This part closes the back of a moving drive box and carries its working parts. Positions are (across, up) from the arm's centre at the housing's lower edge.

- Housing: 120 mm wide, 114.3 at its top, 109 high. M3 at (−11.5, 5.5), (97.5, 5.5), (−9, 103.5), (95, 103.5); 5 mm pins round the upper two stand 1.8 proud.
- Pinion shaft: flanged bearing 13 × 5 at (0, 50.1).
- Saddle, which sets the pinion's mesh: 3 mm dowels (19, 47), (77, 47); screws (25, 48), (85.5, 46).
- Keepers: M3 screws at (29, 23.9), (85.5, 23.9).
- Motor frame inside: M3 threads (16, 20), (16, 30).
- Knurled 4.2 mm standoffs: (−3.5, 78.1), (47.5, 62.6), (47.5, 93.6), (57, 9), (57, 85), (85, 9), (85, 85).
- Lead bush: 12 mm hole, (85.5, 97).
- Behind it runs a fixed 12 mm bar, at height 33, its surface 5 mm from the housing.
- 400 a year.

All the interfaces lie in one plane, so a flat plate does it: 3 mm aluminium, laser-cut to the housing's tapering outline.

The thickness is a balance. The keepers' M3 threads get six turns, and the pins' seats, 2 mm deep, leave 1 mm of floor. On the other side, 3 mm leaves only 2 mm to the fixed bar. A pan head is 2.4 mm high and would rub at (16, 30), so the motor frame's screws are countersunk.

Laser-cut holes are good enough for screws, standoffs and the lead's bush. They are not for the mesh: the height of the bearing over the saddle decides how the pinion meets its rack. So the 12.985 mm bearing seat and the two 2.98 mm dowel holes are made on the mill in one set-up. Both are press fits.

The plate is painted, since it shows at the back. The standoffs are pressed in before that and painted with it. The bearing seat, the dowel holes, the pins' seats and the threads, the standoffs' too, are masked first: a coat of only 0.03 mm narrows a bore by 0.06, and the press fits are made for 0.015 and 0.02.

The part in CadQuery (millimetres):

```python
"""Rear plate."""

import math
import cadquery as cq

CLEAR = {3: 3.4, 4: 4.5, 6: 6.6, 8: 8.4}
SINK_D = 6.8
STANDOFF_D = 4.2
SMALL_LEAD_IN = 0.3
JUNCTION_AT = (71, 47)
JUNCTION_HOLES = [(x, y) for x in (-14, 14) for y in (-38, 38)]
RAIL_Z = 224
MODULE = 1
RACK_D = 12
RACK_DROP = 11
ARM_Z = 180
ARM_W = 34
DRIVE_W = 120
DRIVE_H = 109
DRIVE_MID = (DRIVE_W - ARM_W) / 2
DRAFT = 1.5
EDGE_R = 2.5
LEAN = math.tan(math.radians(DRAFT))
PLATE_T = 3
RACK_Z = RAIL_Z - RACK_DROP - ARM_Z
CORNER_SCREWS = [(DRIVE_MID + s * half, z) for half, z in ((54.5, 5.5), (52, DRIVE_H - 5.5)) for s in (-1, 1)]
SPLIT_PIN = (5, 5)
SPLIT_PIN_SEAT = 2
REAR_PINS = CORNER_SCREWS[2:]
LEAD_AT = (85.5, 97)
LEAD_HOLE = 12
TEETH = 24
PINION_R = MODULE * TEETH / 2
RACK_PLAY = 0.1  # the saddle settles on its rack by as much, and the pinion with it
SHAFT_Z = RACK_Z + RACK_D / 2 - MODULE + PINION_R + RACK_PLAY
BEARING_D = 13
BEARING_SEAT = BEARING_D - 0.015
SADDLE_X = (15, 93)
EYE_X = 78
SADDLE_SCREWS = [(25, 48), (85.5, 46)]
SADDLE_DOWELS = [(19, 47), (77, 47)]
DOWEL_SEAT = 2.98
KEEPER_XS = (29, (EYE_X + SADDLE_X[1]) / 2)
KEEPER_D = 6
KEEPER_Z = RACK_Z - (RACK_D + KEEPER_D) / 2 - RACK_PLAY
REAR_KEEPERS = [(x, KEEPER_Z) for x in KEEPER_XS]
X_MOTOR_AT = (22, 78.1)
MOTOR_PLATE_POSTS = [(-25.5, 0), (25.5, -15.5), (25.5, 15.5)]
WEB_X = (13, 19)
FRAME_SCREWS = [(sum(WEB_X) / 2, z) for z in (20, 30)]
FRONT = cq.Workplane("XZ")
REAR = cq.Workplane("XZ", origin=(0, -PLATE_T, 0))


def drafted(mid, width, top):
    """The housing's section across y: walls that lean in by the draft."""
    half = lambda z: width / 2 - LEAN * z
    return cq.Workplane("XZ").polyline([(mid - half(0), 0), (mid + half(0), 0), (mid + half(top), top), (mid - half(top), top)]).close()


def rear_standoffs():
    """x and z of the motor plate's standoffs, then of the junction board's."""
    return [(X_MOTOR_AT[0] + x, X_MOTOR_AT[1] + z) for x, z in MOTOR_PLATE_POSTS], [(JUNCTION_AT[0] + x, JUNCTION_AT[1] - y) for x, y in JUNCTION_HOLES]


plate = drafted(DRIVE_MID, DRIVE_W, DRIVE_H).extrude(PLATE_T).edges("|Y").edges(">Z").fillet(EDGE_R)

for d, places in ((CLEAR[3], CORNER_SCREWS + SADDLE_SCREWS), (BEARING_SEAT, [(0, SHAFT_Z)]), (DOWEL_SEAT, SADDLE_DOWELS), (LEAD_HOLE, [LEAD_AT]), (3, REAR_KEEPERS),
                  (STANDOFF_D, sum(rear_standoffs(), []))):
    plate = plate.copyWorkplane(REAR).pushPoints(places).hole(d)

plate = (
    plate.copyWorkplane(FRONT).pushPoints(REAR_PINS).circle(SPLIT_PIN[0] / 2).cutBlind(SPLIT_PIN_SEAT)
    .copyWorkplane(REAR).pushPoints(FRAME_SCREWS).cskHole(CLEAR[3], SINK_D, 90)
    .faces("<Y").edges(cq.selectors.NearestToPointSelector((0, -PLATE_T, SHAFT_Z))).chamfer(SMALL_LEAD_IN)
)

result = plate
```
